A servo motor's optical encoder needs a base that holds its light source and its sensor board true to the shaft. Heights run from the housing's rear face, angles from X toward Y. The housing has a 24 mm hole on the axis and M3 threads at 29 mm radius, at 100, 210 and 330°. It gets hot, and the board should not. Through the hole turns a 20 mm shaft end with a glass disc 44 mm across, at 11 to 12 mm height. The board, 63 mm across, lies with its underside at 16 mm; it has 2.4 mm screw holes at 28 mm radius, at 55, 175 and 295°, and 2 mm locating holes at 29 mm radius, at 15 and 145°. A 4.7 mm LED with two leads shines up through the disc at 17 mm radius, at 270°. The cover leaves 34 mm radius. 8,000 are made a year.

Posts, socket and wall in one piece call for moulding. PPS with 40% glass stays stiff and keeps its size when hot, and conducts heat poorly. To keep out more of it, the 2 mm floor stands on three feet 1 mm high, round the screws.

Centring matters most, and a moulded diameter isn't exact enough for it. The pilot is therefore moulded with stock and turned to 23.96 mm for the 24 mm hole. Its bore clears the turning shaft by 0.5 mm.

Three posts carry the board and take its self-tapping screws in cored holes. Two thinner posts end in 1.96 mm pins that locate it. The uneven angles allow only one position, so the sensor always stands over the LED.

A wall 50.4 mm across shields the disc's edge with 1.5 mm to spare, and its blend into the posts stiffens them. A 3 mm slot lets the LED's leads out. Everything on the floor has a 1 mm root radius.

CAD program (build123d, mm):

```python
"""Encoder base. Its pilot, which centres the sensor, is turned to size."""

import functools
import math
from build123d import *

CLEAR = {3: 3.4, 4: 4.5, 6: 6.6, 8: 9.0}
LEAD_IN = 0.5
PLAY = 0.04
PIN_DRAFT = 1.6
REAR_FACE = 172
SHAFT_HOLE = 24
BASE_R, BASE_T, BASE_FEET, BASE_WALL_R, BASE_WALL_H, BASE_SCREW_R = 32.5, 2, 1, 25.2, 12.5, 29
BASE_DRAFT, BASE_ROOT_R, POST_FOOT_D, POST_BLEND_R, PILOT_ROOT_R = 1, 1, 5.9, 1.2, 0.4
BASE_PILOT_L, BASE_PILOT_STOCK = 3.4, 0.3
POST_R, POST_D, POST_HOLE, POST_CORE, BOARD_AT = 28, 5.4, (1.95, 5.5), (2.8, 8), 188
BASE_SCREW_ANGLES, DOWEL_POST_ANGLES, DOWEL_POST_D = (100, 210, 330), (15, 145), 3  # uneven, so that base and board fit one way only
BOARD_T = 1.6
BOARD_DOWEL = 2
TRACK_R = 17
LED_D = 4.7


def polar(radius, angle):
    return radius * math.cos(math.radians(angle)), radius * math.sin(math.radians(angle))


def slope(length, angle):
    return length * math.tan(math.radians(angle))


BASE_SCREWS = [polar(BASE_SCREW_R, a) for a in BASE_SCREW_ANGLES]
DOWEL_POSTS = [polar(BASE_SCREW_R, a) for a in DOWEL_POST_ANGLES]
POSTS = [polar(POST_R, 55 + 120 * k) for k in range(3)]
ON_Z = (Align.CENTER, Align.CENTER, Align.MIN)


def level(z):
    return Plane.XY.offset(z)


def half_section(*points):
    """An outline of (radius, z), to revolve about Z."""
    with BuildSketch(Plane.XZ) as outline:
        Polygon(*points, align=None)
    return outline.sketch


def holes(tool, places, face, from_front=False):
    """Copies of a hole at these places on the level z = face."""
    return [Location((x, y, face), (180 * from_front, 0, 0)) * tool for x, y in places]


def cores(d, places, start, end):
    """Tapered holes that the die's pins leave, d across at z = start."""
    with BuildPart() as pin:
        Cone(d / 2, d / 2 - slope(abs(end - start), PIN_DRAFT), abs(end - start), align=ON_Z)
    return holes(pin.part, places, start, from_front=end < start)


def base_pilot_outline():
    """(radius, z) of the pilot as it is turned, from its end to the moulded collar."""
    r = (SHAFT_HOLE - PLAY) / 2
    return [(r - 2 * BASE_PILOT_STOCK, -BASE_PILOT_L - BASE_PILOT_STOCK), (r, BASE_PILOT_STOCK - BASE_PILOT_L), (r, -BASE_FEET / 2), (r + 2 * BASE_PILOT_STOCK, -BASE_FEET / 2)]


@functools.cache
def encoder_base_moulding():
    """Resin, on three small feet, so that little of the winding's heat gets in. The floor's underside is z = 0."""
    post_top, wall = BOARD_AT - REAR_FACE - BASE_FEET, BASE_T - 0.2
    pilot = (SHAFT_HOLE - PLAY) / 2
    post, lean = POST_FOOT_D / 2, slope(BASE_WALL_H - BASE_T, BASE_DRAFT)
    with BuildPart() as base:
        revolve(half_section((0, 0), (BASE_R, 0), (BASE_R - 0.05, BASE_T), (0, BASE_T)), Axis.Z)
        # The wall round the code disc, blended into the board's three posts
        with BuildSketch(level(BASE_T)) as outline:
            Circle(BASE_WALL_R)
            with Locations(POSTS):
                Circle(post)
            fillet([v for v in outline.vertices() if any(abs(math.dist((v.X, v.Y), p) - post) < 0.01 for p in POSTS) and math.hypot(v.X, v.Y) < POST_R], POST_BLEND_R)
        extrude(amount=BASE_WALL_H - BASE_T, taper=BASE_DRAFT)
        revolve(half_section((0, BASE_T), (BASE_WALL_R - wall, BASE_T), (BASE_WALL_R - wall + lean, BASE_WALL_H), (0, BASE_WALL_H)), Axis.Z, mode=Mode.SUBTRACT)
        with Locations([(x, y, BASE_WALL_H) for x, y in POSTS]):
            Cone(post - lean, POST_D / 2, post_top - BASE_WALL_H, align=ON_Z)
        # Two dowel posts locate the board, and with it the sensor over the track
        with Locations([(x, y, BASE_T) for x, y in DOWEL_POSTS]):
            Cone(DOWEL_POST_D / 2 + 0.2, DOWEL_POST_D / 2, post_top - BASE_T, align=ON_Z)
        with Locations([(x, y, post_top) for x, y in DOWEL_POSTS]):
            Cylinder((BOARD_DOWEL - PLAY) / 2, BOARD_T + LEAD_IN, align=ON_Z)
        chamfer(base.edges().group_by(Axis.Z)[-1], 0.4)
        # The LED's socket
        with Locations((0, -TRACK_R, BASE_T)):
            Cone(LED_D / 2 + 1.5, LED_D / 2 + 1.4, 3, align=ON_Z)
        # All that stands on the floor is blended into it
        fillet(base.edges().filter_by_position(Axis.Z, BASE_T - 0.01, BASE_T + 0.01).sort_by(SortBy.LENGTH)[:-1], BASE_ROOT_R)
        # Pilot, feet and holes
        revolve(half_section((0, 0), (pilot + BASE_PILOT_STOCK + 0.05, 0), (pilot + BASE_PILOT_STOCK, -BASE_PILOT_L), (0, -BASE_PILOT_L)), Axis.Z)
        fillet(base.edges().filter_by_position(Axis.Z, -0.01, 0.01).sort_by(SortBy.LENGTH)[0], PILOT_ROOT_R)
        revolve(half_section((0, -BASE_PILOT_L), (pilot - 1.4, -BASE_PILOT_L), (pilot - 1.45, 0), (pilot - 1.4, BASE_T), (0, BASE_T)), Axis.Z, mode=Mode.SUBTRACT)
        with Locations([(x, y, -BASE_FEET) for x, y in BASE_SCREWS]):
            Cone(3, 3.1, BASE_FEET, align=ON_Z)
            Cone(CLEAR[3] / 2, CLEAR[3] / 2 + 0.05, BASE_FEET + BASE_T, align=ON_Z, mode=Mode.SUBTRACT)
        add(cores(POST_HOLE[0], POSTS, post_top, post_top - POST_HOLE[1]) + cores(POST_CORE[0], POSTS, 0, POST_CORE[1]), mode=Mode.SUBTRACT)
        # The LED's seat, and the way for its leads
        with Locations((0, -TRACK_R, BASE_T)):
            Cone(LED_D / 2 + 0.1, LED_D / 2 + 0.15, 3, align=ON_Z, mode=Mode.SUBTRACT)
        with BuildSketch(level(BASE_T)):
            with Locations((0, -TRACK_R)):
                Rectangle(3, BASE_R - TRACK_R, align=(Align.CENTER, Align.MAX))
        extrude(amount=BASE_WALL_H, taper=-1, mode=Mode.SUBTRACT)
    return base.part


outline = base_pilot_outline()
with BuildPart() as base:
    add(encoder_base_moulding())
    revolve(half_section(*outline, (outline[-1][0], outline[0][1])), Axis.Z, mode=Mode.SUBTRACT)

result = base.part
```
